Two small servo motors in a robot's wrist each drive a toothed belt. Each needs a mount that lets a fitter tension the belt; one design must serve both, so 600 a year.

Origin on the motor's axis, x along the belt. The motor has a 60 mm square flange, a 50 mm spigot 3 mm high and four 5.5 mm holes on a 70 mm circle, on the diagonals. Its M5 × 12 screws come from the motor's side through a 7 mm flange.

The motor hangs through a window 75 mm wide across x. The floor beside the window has M4 threads at x −14 and +4, y ±45. The room ends in a half circle of 62 mm radius, centred on x −15. Leave at least 2 mm of travel each way along x.

The motor weighs 1.7 kg and the belt pulls up to 300 N. It is dry, under a cover.

A flat plate with slots does the whole job: slide the motor, then tighten four screws. It is laser cut from S235 and zinc plated, with only the M5 threads to tap afterwards.

It is 5 mm thick. The M5 × 12 screws have 5 mm left after the motor's flange, so they use the full thread and do not stick out. Steel holds such a short thread better than aluminium would.

The slots are 4.5 mm wide and 9 mm long, which gives 2.25 mm of travel each way. They lie at y ±45, beyond the 75 mm window, and the plate reaches to ±54 so that it rests on the floor on both sides.

The centre hole is 50.4 mm and takes the motor's spigot. Toward the round end of the room the outline is cut back at the corners, so it stays inside the 62 mm radius even at full travel.

CAD program (CadQuery, mm):

```python
"""Wrist motor plate."""

import cadquery as cq

CLEAR = {3: 3.4, 4: 4.5, 5: 5.5, 6: 6.6, 8: 9, 10: 11, 12: 13.5}
MOTOR_60_PCD, MOTOR_60_SCREW, MOTOR_60_SPIGOT = 70, 5, 50
SLOT = 9
WRIST_PLATE, WRIST_PLATE_T = [(-33, -54), (12, -54), (35, -28), (35, 28), (12, 54), (-33, 54)], 5
WRIST_PLATE_R = 9
WRIST_PLATE_SPOTS = [(-14, -45), (-14, 45), (4, -45), (4, 45)]

plate = (
    cq.Workplane("XY")
    .polyline(WRIST_PLATE)
    .close()
    .extrude(WRIST_PLATE_T)
    .edges("|Z")
    .fillet(WRIST_PLATE_R)
)

spigot = cq.Workplane("XY").circle((MOTOR_60_SPIGOT + 0.4) / 2).extrude(WRIST_PLATE_T)

# The slots let the motor slide to tension its belt.
slots = cq.Workplane("XY").pushPoints(WRIST_PLATE_SPOTS).slot2D(SLOT, CLEAR[4]).extrude(WRIST_PLATE_T)

# threads stand at their major diameter
motor_taps = (
    cq.Workplane("XY")
    .polarArray(MOTOR_60_PCD / 2, 45, 360, 4)
    .circle(MOTOR_60_SCREW / 2)
    .extrude(WRIST_PLATE_T)
)

result = plate.cut(spigot).cut(slots).cut(motor_taps)
```
